The boom of a cantilever umbrella carries the canopy at its tip and a winch at its tail, and slides through a sleeve that rocks on the mast. Origin: the sleeve's pivot; x toward the canopy, y up.

- Sleeve: bore axis 56 mm off the pivot, sloping 24 degrees. Bore 42.2 mm at the pivot, flaring to 43.8 mm at its front end, 77 mm on. To stow, the boom slides back through it by 515 mm.
- Tip axis at (1339, 355). The tube ends 70 mm before it, rising 3 degrees.
- Winch axis at (-380, -131). The tube ends 78 mm before it, sloping 28.5 degrees.
- Plugs at both ends: 38.4 mm, 70 mm deep, each with an M5 cross bolt 36 mm in.
- An M8 locking stud enters from the rear 63 mm ahead of the pivot; a stop collar's 5 mm rivet crosses 58 mm behind it.
- Load: 140 N at the tip, and 63 N m more from a gust on one side. A cord runs inside.
- Outdoors, 40,000 a year.

The slopes at tail, sleeve and tip all differ, and 515 mm of the tube must pass one sleeve, so the curve has to be constant there. A single arc does both: 3,500 mm radius over 25.5 degrees, with straights of 48 and 52 mm at the ends. Over the sleeve's front 77 mm the arc falls 0.85 mm, which the flare takes.

I choose stock S235 tube, 41.3 × 1.2 mm, rolled, drilled and powder coated. At the pivot the moment is 140 × 1.34 + 63 = 251 N m; over 1,471 mm³ that is 171 MPa against a yield of 235.

The 38.9 mm inside takes the 38.4 mm plugs. Their last 22 and 18 mm lie in the bend, which drifts at most 0.07 mm there.

All holes run sideways, through the neutral axis of the main bending: three of 5.2 mm right through, and one of 8.4 mm for the stud in the rear wall only.

CAD program (FreeCAD, mm):

```python
"""Boom. Its origin is the tail end, x along the tube."""

from math import cos, degrees, radians, sin
import FreeCAD as App
import Part
from FreeCAD import Vector

RIVET_HOLE = 5.2
M8_HOLE = 8.4
BOOM_D, BOOM_WALL, BOOM_R = 1.625 * 25.4, 1.2, 3500
TAIL_SLOPE, SLEEVE_SLOPE, TIP_SLOPE = 28.5, 24, 3
TAIL_RUN, TIP_RUN = 126, 122                 # from the arc's ends to the winch and tip axes
TAIL_GAP, TIP_GAP = 78, 70                   # from those axes to the tube's ends
SPIGOT_BOLT = 36
SLEEVE_BACK = 38
LOCK_AT = 63
COLLAR_RIVET = 20


def on_boom(slope, along=0):
    """Point on the boom's arc, or further along the tangent there."""
    turn = radians(TAIL_SLOPE - slope)
    return Vector(
        TAIL_RUN - TAIL_GAP + BOOM_R * sin(turn) + along * cos(turn),
        BOOM_R * (cos(turn) - 1) - along * sin(turn),
        0,
    )


COLLAR = on_boom(SLEEVE_SLOPE + degrees((SLEEVE_BACK + COLLAR_RIVET + 0.4) / BOOM_R))
LOCK = on_boom(SLEEVE_SLOPE - degrees(LOCK_AT / BOOM_R))
SPIGOT_BOLTS = [Vector(SPIGOT_BOLT, 0, 0), on_boom(TIP_SLOPE, TIP_RUN - TIP_GAP - SPIGOT_BOLT)]
BOOM_HOLES = [*SPIGOT_BOLTS, COLLAR]

bend_start, bend_middle, bend_end = [on_boom(slope) for slope in (TAIL_SLOPE, SLEEVE_SLOPE, TIP_SLOPE)]
path = Part.Wire([
    Part.LineSegment(Vector(0, 0, 0), bend_start).toShape(),
    Part.Arc(bend_start, bend_middle, bend_end).toShape(),
    Part.LineSegment(bend_end, on_boom(TIP_SLOPE, TIP_RUN - TIP_GAP)).toShape(),
])


def sweep_circle(radius):
    """Solid rod along the path."""
    circle = Part.makeCircle(radius)
    # the seam runs along the side, clear of the holes
    circle.Placement = App.Placement(
        Vector(0, 0, 0),
        App.Rotation(Vector(0, 1, 0), Vector(0, 0, 1), Vector(1, 0, 0)),
    )
    return path.makePipeShell([Part.Wire([circle])], True, False)


boom = sweep_circle(BOOM_D / 2).cut(sweep_circle(BOOM_D / 2 - BOOM_WALL))

below = Vector(0, 0, -BOOM_D)
rivet_holes = [Part.makeCylinder(RIVET_HOLE / 2, 2 * BOOM_D, point + below) for point in BOOM_HOLES]
lock_hole = Part.makeCylinder(M8_HOLE / 2, BOOM_D, LOCK + below)

result = boom.cut([*rivet_holes, lock_hole])
Part.show(result)
```
